Behind each drive of a tracked cargo chassis, a worm reducer, its shelf and a leg of the deck have to be tied together; 600 of these ties are needed a year. Heights are from the chassis underside, widths from the drive's centre plane.

In front are the reducer's flat rear face, with two 8.5 mm holes at ±42.5 mm and 44 mm up, and a shelf 108 mm wide and 5 mm thick with its top at 22 mm. Two ribs, 8 mm thick and 28 mm high, flank the shelf, with their outer faces 124 mm apart. Behind stands the leg, a tube 40 mm wide and 30 mm deep that starts at height 0. It brings down up to 3 kN, and the reducer reacts 135 N m about a crosswise axis. Mud and rain reach everything.

One flat plate can meet all four neighbours, so I cut it by laser from 5 mm mild steel S235, tumble it and paint it with the chassis.

It is 124 mm wide, flush with the ribs' outer faces, so both ribs and the shelf end against it and can be welded. It is 56 mm high. That puts the plate's top 12 mm above the reducer's screws and gives the leg two weld seams of 56 mm. With a 2 mm throat, 3 kN makes 3,000 / (2 × 56 × 2) = 13 MPa of shear there.

The leg's axis lies 17.5 mm behind the plate's middle, a moment of 53 N m, which the ribs and shelf take from the plate.

Two 9 mm holes at ±42.5 mm pass M8 screws into the reducer's rear feet. They lie 22.5 mm outside the leg's sides, where a tool can reach them.

CAD program (FreeCAD, mm):

```python
"""End plate. The origin is the middle of its front face, 28 mm above the chassis underside; +Y points up on the chassis and +Z to the rear."""

import FreeCAD as App
import Part
from FreeCAD import Vector

SIDES = (-1, 1)
PLATE = 5
THICK_PLATE = 8
CLEAR = {3: 3.4, 4: 4.5, 5: 5.5, 6: 6.6, 8: 9, 12: 13, 16: 17}  # clearance holes
SPROCKET_Z = 224
FOOT_ALONG = 50
FOOT_ACROSS = 42.5
CLEARANCE = 130
END_PLATE_H = 56
SHELF_W = 108


def plate(length, width, thickness=PLATE, holes=(), corner=1):
    """A rectangular plate with holes (x, y, diameter)."""
    piece = Part.makeBox(length, width, thickness, Vector(-length / 2, -width / 2, 0))
    uprights = [e for e in piece.Edges if e.BoundBox.ZLength > thickness / 2]
    piece = piece.makeFillet(corner, uprights)
    for x, y, d in holes:
        piece = piece.cut(Part.makeCylinder(d / 2, thickness + 2, Vector(x, y, -1)))
    return piece


up = SPROCKET_Z - FOOT_ALONG - CLEARANCE - END_PLATE_H / 2

result = plate(SHELF_W + 2 * THICK_PLATE, END_PLATE_H, holes=[(s * FOOT_ACROSS, up, CLEAR[8]) for s in SIDES], corner=2)
Part.show(result)
```
